One pinion is to serve two joints of a robot, so the 400 robots a year take 800.

Measure down from the motor's flange. The shaft is 19 across, with a shoulder at 6 and its end at 30, a 6 x 6 x 20 key and an M6 thread in the end. A 24 mm washer under that screw must draw the pinion against the shoulder. The mating gears have 66 and 54 teeth of module 1.5, 20°, on centres of 67.5 and 58.5. Both lie from 20 to 30 below the flange. The pinion has to pass through a 44 mm hole with the motor.

Peak motor torque is 13.4 N m, at up to 4,600 rpm with constant reversals, in grease.

Both centre distances lead to the same 24 teeth: 2 x 67.5 / 1.5 - 66, and 2 x 58.5 / 1.5 - 54. The tips measure 39 across and pass the 44 mm hole.

At a pitch radius of 18 the tooth force is 13.4 / 0.018 = 740 N, about 150 MPa at the root over 10 mm of contact. Case-hardened 16MnCr5 carries that with reversals. Teeth are 12 wide and cover the gear by 1 mm at each end.

The piece is 25 long. It reaches from the shoulder to 1 mm past the shaft's end, so the washer presses on the pinion and not on the shaft. Its hub is 30 across, under the 32.25 root diameter, and the hob runs out freely over it. The keyway leaves 2.7 mm of hub and 3.8 mm up to the tooth roots over its middle, and 2.3 and 3.5 mm at its corners. It is broached before hardening; the teeth and the bore are ground afterwards.

The part in build123d (millimetres):

```python
"""Pinion. z = 0 is its toothed end, 31 below the motor's flange; z runs up towards the flange."""

import math
from build123d import *

LEAD_IN = 0.5  # chamfer of bores and spigots
MODULE = 1.5
PINION_TEETH = 24
BACKLASH = 0.035
PINION_W = 12
PINION_L = 25
PINION_HUB = 30
PINION_BORE = 19
PINION_KEY = 6


def block(x0, x1, y0, y1, z0, z1):
    return Solid.make_box(x1 - x0, y1 - y0, z1 - z0, Plane((x0, y0, z0)))


def turned(profile, place=(0, 0)):
    """A profile (radius, z) revolved about an upright axis."""
    return Solid.revolve(Face(Wire.make_polygon([(place[0] + r, place[1], z) for r, z in profile])), 360, Axis((*place, 0), (0, 0, 1)))


def bore(place, diameter, mouth, floor, lead=LEAD_IN):
    """A bore from its mouth to its floor, with a lead-in."""
    r, way = diameter / 2, math.copysign(1, floor - mouth)
    return turned([(0, mouth), (r + lead, mouth), (r, mouth + way * lead), (r, floor), (0, floor)], place)


def cut(*tools):
    add(list(tools), mode=Mode.SUBTRACT)


def gear_outline(teeth):
    """Involute teeth of 20 degrees; a tooth is centred on +x."""
    pitch_r, pressure = MODULE * teeth / 2, math.radians(20)
    base, tip, root = pitch_r * math.cos(pressure), pitch_r + MODULE, pitch_r - 1.25 * MODULE
    involute = lambda r: math.tan(math.acos(base / r)) - math.acos(base / r)
    half = lambda r: (math.pi * MODULE / 2 - BACKLASH) / (2 * pitch_r) + involute(pitch_r) - involute(max(r, base))
    polar = lambda r, a: (r * math.cos(a), r * math.sin(a))
    start, edges = max(base, root), []
    radii = [start + (tip - start) * (k / 4) ** 1.5 for k in range(5)]
    for k in range(teeth):
        a, step = math.tau * k / teeth, math.tau / teeth
        for side in (-1, 1):
            edges.append(Edge.make_spline([Vector(polar(r, a + side * half(r))) for r in radii]))
            if start > root:
                edges.append(Edge.make_line(polar(root, a + side * half(root)), polar(start, a + side * half(root))))
        edges.append(Edge.make_three_point_arc(polar(tip, a - half(tip)), polar(tip, a), polar(tip, a + half(tip))))
        edges.append(Edge.make_three_point_arc(polar(root, a + half(root)), polar(root, a + step / 2), polar(root, a + step - half(root))))
    return Face(Wire(edges))


KEY_DEPTH = {5: (3, 2.3), 6: (3.5, 2.8)}  # DIN 6885: in the shaft, in the hub


def hub_keyway(diameter, key, z0, z1):
    return block(0, diameter / 2 + KEY_DEPTH[key][1], -key / 2, key / 2, z0, z1)


with BuildPart() as pinion:
    extrude(gear_outline(PINION_TEETH), amount=PINION_W, dir=(0, 0, 1))
    add(turned([(0, PINION_W), (PINION_HUB / 2, PINION_W), (PINION_HUB / 2, PINION_L - LEAD_IN), (PINION_HUB / 2 - LEAD_IN, PINION_L), (0, PINION_L)]))
    cut(bore((0, 0), PINION_BORE, PINION_L, 0))
    cut(hub_keyway(PINION_BORE, PINION_KEY, 0, PINION_L))

result = pinion.part
```
